Sixty stone-carving machines a year need a cover across the front of the frame, where the operator stands amid splash and leans knees against it. Take the frame's front plane and the floor as datum: the frame is 900 mm wide, the water tray's rim is 800 mm up, and flat end plates close the cover and carry the brackets that bolt it to the legs at 280 and 460 mm up. The left end plate also holds an emergency stop on an axis 24 mm ahead of the plane and 660 mm up, with a 40 mm head, and its cable rises inside; the cover may stand out 150 mm, and the lowest 150 mm above the floor stay open for hosing.

One bent sheet can make the top, front and underside without a seam where water runs. I use 1.5 mm DC01, laser-cut, bent three times, and powder coated after the end plates are welded in.

The top is level with the tray's rim and comes 50 mm forward. From there the face slopes out to a crease 115 mm ahead and 350 mm up, then returns to 42 mm ahead at 180 mm. The crease splits a tall, limp face into two facets of 455 and 185 mm. At the stop button's height the sheet stands 70 mm ahead, and the button's head needs 44.

The width is 894 mm, 3 mm inside the frame at each side. The outer edges at both ends and the free edge at the bottom are broken by 0.3 mm, because hands and cloths pass there.

CAD program (OpenSCAD, mm):

```openscad
// Front panel. x = 0 is its middle, y = 0 the frame's front plane with the operator toward -y, and z = 0 its underside, 180 above the floor.

$fn = 96;

eps = 0.01;
RIM_BREAK = 0.3;  // on the cut edges that a hand meets
SHEET = 1.5;
SHEET_R = 2;
RIM = 800;
// width over the end plates; corners [y, z] from the frame's front plane and the floor
FRONT_W = 894;
FRONT_BROW = [-50, RIM];
FRONT_CREASE = [-115, 350];
FRONT_CHIN = [-42, 180];

BEND = SHEET_R + SHEET;
BACK = 2 * BEND;  // the path runs on behind the front plane, clear of the rounded corners
FRONT_PATH = [
    for (p = [[BACK, RIM], FRONT_BROW, FRONT_CREASE, FRONT_CHIN, [BACK, FRONT_CHIN[1]]])
        [p[0], p[1] - FRONT_CHIN[1]]
];

// The area inside the path, so far in from the sheet's outer skin.
module outline(inset = 0) {
    offset(r = BEND - inset) offset(delta = -BEND) polygon(FRONT_PATH);
}

// The same area, cut off at the frame's front plane.
module front_outline(inset = 0) {
    intersection() {
        outline(inset);
        translate([FRONT_CREASE[0], 0])
            square([-FRONT_CREASE[0], RIM - FRONT_CHIN[1]]);
    }
}

// Extrudes a [y, z] section along x, to both sides of the middle.
module across(width) {
    rotate([90, 0, 90]) linear_extrude(width, center = true) children();
}

difference() {
    // outer skin, with its rims broken at both ends
    hull() {
        across(FRONT_W - 2 * RIM_BREAK) front_outline();
        across(FRONT_W) front_outline(RIM_BREAK);
    }

    across(FRONT_W + 2 * eps) {
        outline(SHEET);
        // both edges of the chin's end
        for (z = [0, SHEET])
            translate([0, z]) circle(RIM_BREAK, $fn = 4);
    }
}
```
